A basket of four wafers is lowered into acid baths and lifted out by one upright handle, which is your part. Take the flat seat on the basket's ledge as datum, with the handle's axis square to it.

- Below the seat: a through hole in the 12 mm ledge, plain 12 mm bore for the first 3 mm, then M12 × 1.5. Both mouths are countersunk at 90° to 12.8 mm. Nothing may stick out underneath.
- Around the axis: the seat is flat to 10 mm on its narrow sides. A leaning wafer can come within 12.4 mm of the axis; stay 3 mm clear of it.
- Above: the wafers' tops are at 93.5 mm. The hand needs at least 150 mm beyond that.

The basket hangs off centre and puts 63 N·mm on the joint; a snag can pull 15 N. It is tightened and removed by hand. Baths are hydrofluoric and hot phosphoric acid, 20 to 180 °C. Quantity: 300 a year.

The rod may be up to 18.8 mm across before it crowds a leaning wafer, so 16 mm stock fits and needs no turning along its length. It is PTFE, which stands both acids and the heat. At 270 mm it ends 176 mm above the wafers.

Only the ends are turned, close to the collet, because PTFE rod is limp. The step from 16 mm down to the stud forms a shoulder, which takes the off-centre moment once it is drawn tight. Below it, an 11.95 mm shank fills the plain bore and steadies the rod. Its R0.4 fillet reaches 12.75 mm across, just inside the countersink, and avoids a weakening relief groove.

The stud is 11.5 mm long, so it stops 0.5 mm inside the underside. A 1 mm chamfer starts the thread and leaves 7.5 mm engaged, five turns. PTFE creeps, so the joint needs retightening after hot baths.

The model, in CadQuery:

```python
"""Handle."""

import cadquery as cq

LEDGE_HEIGHT = 12
HANDLE_D = 16
HANDLE_LENGTH = 270
HANDLE_CHAMFER = 0.5
THREAD_D = 12
STUD_LENGTH = LEDGE_HEIGHT - 0.5
STUD_CHAMFER = 1
SHANK_D = THREAD_D - 0.05
SHANK_LENGTH = 3  # the thread runs out here, and the hole is plain as deep
SHANK_FILLET = 0.4

handle = (
    cq.Workplane("XY")
    .circle(HANDLE_D / 2)
    .extrude(HANDLE_LENGTH)
    .faces(">Z")
    .edges()
    .chamfer(HANDLE_CHAMFER)
)

# Threaded stud; its shank fills the mouth of the hole and steadies the rod
shank = cq.Workplane("XY").circle(SHANK_D / 2).extrude(-SHANK_LENGTH)
handle = (
    handle.union(shank)
    .edges("%CIRCLE")
    .filter(lambda e: abs(e.Center().z) < 1e-6 and e.radius() < THREAD_D / 2)
    .fillet(SHANK_FILLET)
)
thread = (
    cq.Workplane("XY", origin=(0, 0, -STUD_LENGTH))
    .circle(THREAD_D / 2)
    .extrude(STUD_LENGTH - SHANK_LENGTH)
    .faces("<Z")
    .edges()
    .chamfer(STUD_CHAMFER)
)

result = handle.union(thread)
```
